A servo turns a resin cheek in each joint of a snake robot, and this part carries the torque from one to the other. Heights are along the output axis, from the joint's centre.

The output is a 25-tooth spline, 5.9 mm across, that rises from a collar at 20.6 to 24.4. Its last 0.5 mm is plain, and an M3 thread runs 6 mm into its end. The cheek is 22 mm wide and rounded about the axis. It lies between 25 and 31, and you may let a pocket into its outer face. Everything must stay within the robot's 35 mm radius.

The worst load is a stall at 7.5 N m, in either direction and often reversed. A technician must be able to take the part off from outside with hand keys, to open the joint. We use 80 a year, indoors.

Resin can't grip a 5.9 mm spline at 7.5 N m, so the torque has to be spread. The arm lies in a close pocket in the cheek and reaches 17 mm to its tip, where the force is about 440 N and a bolt clamps it down. It tapers from 4.8 mm radius at the hub to 3.2 at the tip, and is 3 mm thick.

The hub is 10.9 mm tall. Its socket seats on the end of the shaft and leaves 0.5 mm over the collar. A counterbore, 6.5 mm wide and 3.5 deep, sinks the centre screw's head below the face.

That counterbore sets the material. It leaves a land of 1.55 mm on each side, and the torque puts at most about 930 N into each: 930 / (1.55 × 3) = 200 MPa. 7075-T6 yields near 500, where 6061 would leave little for reversals. The arm is milled from bar in two set-ups, and the spline is broached.

The model, in build123d:

```python
"""Servo arm. z = 0 is the foot of the hub."""

import math
from build123d import *

LEAD_IN = 0.4
M3_CLEAR = 3.4
SERVO_UP = 10
EAR_Z = 9
COLLAR_H = 1.6
SPLINE_D, SPLINE_ROOT, SPLINE_TEETH, SPLINE_H = 5.9, 5.4, 25, 3.8
COLLAR_TOP = EAR_Z + SERVO_UP + COLLAR_H
SPLINE_TOP = COLLAR_TOP + SPLINE_H
CHEEK_OUT = 31
RIM_H = 1
ARM_R, ARM_TIP_R, ARM_L, ARM_T = 4.8, 3.2, 17, 3
ARM_TOP = CHEEK_OUT + RIM_H
ARM_FOOT = COLLAR_TOP + 0.5
ARM_H = ARM_TOP - ARM_FOOT
ARM_SOCKET = SPLINE_TOP - ARM_FOOT
ARM_TEETH = ARM_SOCKET - 0.3
ARM_BORE, ARM_BORE_DEPTH = 6.5, 3.5  # DIN 974, for M3
SPLINE_PLAY = 0.04
SPACER_EDGE = 0.3
ON_FLOOR = (Align.CENTER, Align.CENTER, Align.MIN)


def spline_outline(play=0.0):
    """The corners of the servo's 25-tooth spline."""
    step = 2 * math.pi / SPLINE_TEETH
    flanks = [(0.1, SPLINE_ROOT), (0.4, SPLINE_D), (0.6, SPLINE_D), (0.9, SPLINE_ROOT)]
    return [((d + play) / 2 * math.cos((n + t) * step), (d + play) / 2 * math.sin((n + t) * step)) for n in range(SPLINE_TEETH) for t, d in flanks]


def arm_flank(grow=0.0):
    """Where the arm's straight flank meets its hub and its tip."""
    lean = math.asin((ARM_R - ARM_TIP_R) / ARM_L)
    return [(x + (r + grow) * math.sin(lean), (r + grow) * math.cos(lean)) for x, r in ((0, ARM_R), (ARM_L, ARM_TIP_R))]


def arm_outline(grow=0.0):
    (x0, y0), (x1, y1) = arm_flank(grow)
    with BuildSketch(mode=Mode.PRIVATE) as outline:
        with BuildLine():
            ThreePointArc((x0, y0), (-ARM_R - grow, 0), (x0, -y0))
            Line((x0, -y0), (x1, -y1))
            ThreePointArc((x1, -y1), (ARM_L + ARM_TIP_R + grow, 0), (x1, y1))
            Line((x1, y1), (x0, y0))
        make_face()
    return outline.sketch


outline = arm_outline()
with BuildPart() as arm:
    with BuildSketch(Plane.XY.offset(ARM_H - ARM_T)):
        add(outline)
    extrude(amount=ARM_T)
    Cylinder(ARM_R, ARM_H - ARM_T, align=ON_FLOOR)
    chamfer(arm.edges().group_by(Axis.Z)[0] + arm.edges().group_by(Axis.Z)[-1], SPACER_EDGE)
    with Locations((0, 0, ARM_H)):
        CounterBoreHole(M3_CLEAR / 2, ARM_BORE / 2, ARM_BORE_DEPTH)
        with Locations((ARM_L, 0)):
            Hole(M3_CLEAR / 2)
    Cylinder(SPLINE_ROOT / 2, ARM_SOCKET, align=ON_FLOOR, mode=Mode.SUBTRACT)
    with BuildSketch():  # standard 25-tooth servo spline
        Polygon(*spline_outline(SPLINE_PLAY), align=None)
    extrude(amount=ARM_TEETH, mode=Mode.SUBTRACT)
    Cone(SPLINE_D / 2 + 0.15, SPLINE_D / 2 + 0.15 - LEAD_IN, LEAD_IN, align=ON_FLOOR, mode=Mode.SUBTRACT)

result = arm.part
```
